Side member of a 1,400 mm belt conveyor; 12 a year, washed daily. Datum: infeed end, outer face, top of the supporting rail (x along, y inward, z up; mm).
- Load: 1 kN down.
- Rail threads M6: x 300, 620, 940, 1,260; y 14.
- Shafts 30 thick, z 110: drive x 1,360, idler x 155 with 7 of travel. Outside bearings, M10 bolts 45 above and below.
- Belt: surface z 151, edge y 65.
- Belt bed, M10: x 260, 1,250; z 82.
- Top face z 170. M6 bolts: x 75, 115, y 50; x 35, y 16, 32.
- Button stand, M6: x 1,137, 1,193; z 28.
- Cable clips, M3: x 355, 860; z 62.
- Belt-rod port, M6: x 792, z 30.
- Keep free for guard and cables: x below 100, z below 104.

One folded channel can serve as bearing wall, cover and foot. I use 3 mm stainless 304, laser-cut with its holes before folding, so the bearing positions don't depend on the folds along the beam.

The web is 170 mm high. The top flange is 60 mm wide and ends 5 mm from the belt's edge, which closes the gap over the shaft ends. The foot is 35 mm wide, with 7.5 mm holes because the rail is welded and its threads wander.

Each shaft passes a 36 mm opening with 3 mm all round. At the idler the upper bolt has a round hole and the lower one a slot with 14 mm of travel. The bearing swings about the upper bolt, and the shaft, halfway down, moves 7 mm.

At the infeed end the lowest 106 mm is cut away over a length of 115 mm, which leaves the guard and cables their room. The clip holes and the rod port are tapped in the web.

The model, in build123d:

```python
"""Near beam. x runs the other way from the brief's: the infeed end is at 0, the other end at -1400."""

from build123d import *

PX, NX, PY, NY, PZ, NZ = (1, 0, 0), (-1, 0, 0), (0, 1, 0), (0, -1, 0), (0, 0, 1), (0, 0, -1)
SIDES = (-1, 1)  # near, far
STANDING = (Align.CENTER, Align.CENTER, Align.MIN)
CLEAR = {3: 3.4, 4: 4.5, 5: 5.5, 6: 6.6, 8: 9, 10: 11, 12: 14}
WIDE = {4: 5.5, 5: 7, 6: 7.5}  # clearance holes that meet a weldment
SKIN = 1.5
BODY_X0, BODY_X1, HALF = -1400, -160, 750
BODY_X = (BODY_X0 + BODY_X1) / 2
FRAME_TOP = 960
TOP_RAIL_W = 25
FRAME_Y = HALF - SKIN
TOP, BEAM_T, BEAM_TOP_W, BEAM_FOOT_W = 1130, 3, 60, 35
BEAM_STEP_X, BEAM_NOSE_H = -115, 64
BEAM_BOLT_X, BEAM_BOLT_Y = (-480, -160, 160, 480), FRAME_Y - TOP_RAIL_W / 2  # from the body's middle
GUIDE_W = 20
GUIDE_Y = HALF - BEAM_TOP_W + GUIDE_W / 2
CLIP_X = (-860, -355)
CONDUIT_Z = 1008
CLIP_REACH = 14
DRIVE_X, IDLER_X, SHAFT_Z = -1360, -155, 1070
BEARING_BOLTS = 90
SHAFT_HOLE = 36
TAKE_UP = 7  # an idler bearing swings about its upper bolt by more than half a belt pitch
ROD_PORT = (-792, 990)  # x, z; the belt's hinge rod is drawn here, from the slackened return run
BED_X = (-1250, -260)
BED_BOLT_Z = 1042
TRANSFER_SCREW_X = (-115, -75)
STATION_X = -1165
ARM_Z = 988
ARM_SCREWS = 28
POST_X = -35
STAY_SCREW_Y = (-718, -734)


def at(point, z=PZ, x=None):
    """A place: the piece's z axis along z, its x axis along x."""
    return Location(Plane(point, x or (PY if abs(z[0]) > 0.9 else PX), z))


def block(x0, x1, y0, y1, z0, z1, mode=Mode.ADD):
    with Locations(((x0 + x1) / 2, (y0 + y1) / 2, (z0 + z1) / 2)):
        Box(abs(x1 - x0), abs(y1 - y0), abs(z1 - z0), mode=mode)


def boss(d, length, way, *points, mode=Mode.ADD):
    with Locations(*[at(p, way) for p in points]):
        Cylinder(d / 2, length, align=STANDING, mode=mode)


def holes(d, depth, way, *points):
    boss(d, depth, way, *points, mode=Mode.SUBTRACT)


def folded(plane, t, *points, r=0):
    """The section of folded sheet: the metal lies left of the line, the inside radius is r, or else t."""
    line, r = [Vector(*p) for p in points], r or t
    left = [(b - a).normalized().rotate(Axis.Z, 90) for a, b in zip(line, line[1:])]
    other = [p + (m + n) * (t / (1 + m.dot(n))) for p, m, n in zip(line, left[:1] + left, left + left[-1:])]
    with BuildSketch(plane) as section:
        with BuildLine():
            Polyline(*line, *other[::-1], close=True)
        make_face()
        for k in range(1, len(line) - 1):
            radii = (r + t, r) if left[k - 1].cross(left[k]).Z > 0 else (r, r + t)
            for corner, radius in zip((line[k], other[k]), radii):
                fillet(section.vertices().sort_by_distance(corner)[0], radius)
    return section.sketch


side = -1

high, out = TOP - FRAME_TOP, lambda x, z: (x, 0, z - FRAME_TOP)
with BuildPart() as beam:
    extrude(folded(Plane.YZ, BEAM_T, (BEAM_TOP_W, high), (0, high), (0, 0), (BEAM_FOOT_W, 0)), -BODY_X0, dir=NX)
    block(BEAM_STEP_X, 0, 0, BEAM_TOP_W, 0, high - BEAM_NOSE_H, Mode.SUBTRACT)
    holes(SHAFT_HOLE, BEAM_T, PY, out(DRIVE_X, SHAFT_Z))
    holes(CLEAR[10], BEAM_T, PY, *[out(x, SHAFT_Z + s * BEARING_BOLTS / 2) for x, s in ((DRIVE_X, -1), (DRIVE_X, 1), (IDLER_X, 1))])
    with BuildSketch(Plane(out(IDLER_X, SHAFT_Z), PX, NY)):
        SlotCenterToCenter(TAKE_UP, SHAFT_HOLE)
        with Locations((0, -BEARING_BOLTS / 2)):
            SlotCenterToCenter(2 * TAKE_UP, CLEAR[10])
    extrude(amount=-BEAM_T, mode=Mode.SUBTRACT)
    holes(6, BEAM_T, PY, out(*ROD_PORT))
    holes(12, BEAM_T, PY, *[out(x, BED_BOLT_Z) for x in BED_X])
    holes(CLEAR[6], BEAM_T, PY, *[out(STATION_X + s * ARM_SCREWS, ARM_Z) for s in SIDES])
    holes(3, BEAM_T, PY, *[out(x, CONDUIT_Z + CLIP_REACH) for x in CLIP_X])
    holes(WIDE[6], BEAM_T, PZ, *[(BODY_X + x, HALF - BEAM_BOLT_Y, 0) for x in BEAM_BOLT_X])
    holes(CLEAR[6], BEAM_T, NZ, *[(x, HALF - GUIDE_Y, high) for x in TRANSFER_SCREW_X])
    if side < 0:
        holes(CLEAR[6], BEAM_T, NZ, *[(POST_X, HALF + y, high) for y in STAY_SCREW_Y])
    else:
        mirror(about=Plane.XZ, mode=Mode.REPLACE)

result = beam.part
```
